- Turns a tube into the second-stage port of a vacuum pump and lets in a little room air there, to flush out vapour.
- Datum: where tube axis and port axis cross at right angles.
- Port: Rp1/4, face 21.6 mm from the datum, about 4 mm down a 14.5 mm hole; a taper thread wedges 7.4 mm in.
- Tube: 10 x 8, its end 14.5 mm from the datum. A ferrule seals at 22.5 mm under an M14 x 1 nut, 17 mm across flats.
- Opposite the port: a cap with M10 x 1 thread that stops 7.5 mm from the datum, and a 9 x 1.5 O-ring inside its 11.6 mm skirt.
- Rubber check valve: flange 6.2 x 1.5, seated 17 mm from the datum; body 4 mm across, 7 long.
- Air: about 0.2 m³/h into vacuum.
- Solvent and HCl vapour. 1,500 a year.

Air enters a vacuum at roughly 200 m/s, so 0.2 m³/h needs 0.28 mm², a 0.6 mm hole. A pin that thin would bend in a mould. I mould the tee in PVDF and drill the hole afterwards, through a 2 mm web left between the stem's bore and the valve pocket.

The body is a 15 mm square block. Its stem is 29 mm long, which holds the tube nut, 9.8 mm to its corners, clear of the casing.

The air branch has a 14 mm stop face for the cap, then a groove 9 mm across and 2.2 wide for the O-ring, then M10 x 1 thread. In its end a pocket 5.9 mm across grips the 6.2 mm valve flange, so the valve stays put when the cap is off. Below it the pocket is 4.3 to 4.5 mm wide, leaving the valve's lips free to open.

The part in CadQuery (millimetres):

```python
"""Ballast tee."""

from math import radians, tan
import cadquery as cq

DRAFT = 1
PIPE_D = 13.16
PIPE_L = 11
PIPE_TAPER = 1 / 16
PIPE_GAUGE = 6
TUBE_D = 10
TUBE_BORE = 8
UNION_D = 14
SOCKET_Z = 3
MOUTH_Z = 11
BODY = 15
STEM_L = 29
ELBOW_ARM = 11.5
BALLAST_D = 10
BALLAST_L = 12.5
ORIFICE = 0.6
CHECK_D = 6.2
CHECK_Z = 9.5


def turned(*outline):
    """A solid of revolution about z from (radius, height) corners."""
    return cq.Workplane("XZ").polyline(outline).close().revolve(360, (0, 0), (0, 1))


def tapered(d, start, end, draft):
    """A drafted round of diameter d at height start, narrowing toward end."""
    return turned((0, start), (d / 2, start), (d / 2 - abs(end - start) * tan(radians(draft)), end), (0, end))


def tube_end(arm, root):
    """The threaded end of a fitting, along z; its nut begins at arm."""
    r, mouth = UNION_D / 2, arm + MOUTH_Z
    return turned((0, root), (r, root), (r, mouth), (0, mouth))


def tube_socket(arm, root):
    """Its bore and tube socket; the ferrule seals on the square mouth."""
    r, floor, mouth = TUBE_D / 2, arm + SOCKET_Z, arm + MOUTH_Z
    return turned((0, root), (TUBE_BORE / 2 - 0.3, root), (TUBE_BORE / 2, floor), (r + 0.03, floor), (r + 0.1, mouth), (0, mouth))


def pipe_stem(tip, root):
    """A stem along z that begins with a taper thread R1/4."""
    small, large = ((PIPE_D + (z - PIPE_GAUGE) * PIPE_TAPER) / 2 for z in (0, PIPE_L))
    return turned((0, tip), (small, tip), (large, tip + PIPE_L), (large, root), (0, root))


def stem_bore():
    return tapered(TUBE_BORE + 0.3, -STEM_L, BODY / 2 - 2.5, 0.6)


def make_elbow():
    return (
        cq.Workplane("XZ")
        .sketch()
        .rect(BODY, BODY)
        .vertices()
        .fillet(2.5)
        .finalize()
        .extrude(BODY / 2, both=True, taper=DRAFT)
        .faces("<Y or >Y")
        .edges()
        .fillet(1.5)
        .union(pipe_stem(-STEM_L, 0))
        .union(tube_end(ELBOW_ARM, 0).rotate((0, 0, 0), (0, 1, 0), 90))
        .cut(tube_socket(ELBOW_ARM, 0).rotate((0, 0, 0), (0, 1, 0), 90))
        .cut(stem_bore())
    )


def check_pocket():  # grips the check valve by its flange
    r = CHECK_D / 2 - 0.15
    return turned(
        (0, -0.5), (2.15, -0.5), (2.25, CHECK_Z), (r, CHECK_Z), (r + 0.05, BALLAST_L), (0, BALLAST_L)
    ).translate((0, 0, BODY / 2))


def tee_moulding():
    r = BALLAST_D / 2
    # stop face, groove for the friction ring, thread
    spigot = turned(
        (0, -2), (7, -2), (7, 0), (r + 0.6, 0), (r + 0.6, 2), (r - 0.5, 2),
        (r - 0.5, 4.2), (r, 4.2), (r, BALLAST_L), (0, BALLAST_L),
    ).translate((0, 0, BODY / 2))
    return make_elbow().union(spigot).cut(check_pocket())


orifice = cq.Workplane("XY").circle(ORIFICE / 2).extrude(BODY / 2)

result = tee_moulding().cut(orifice)
```
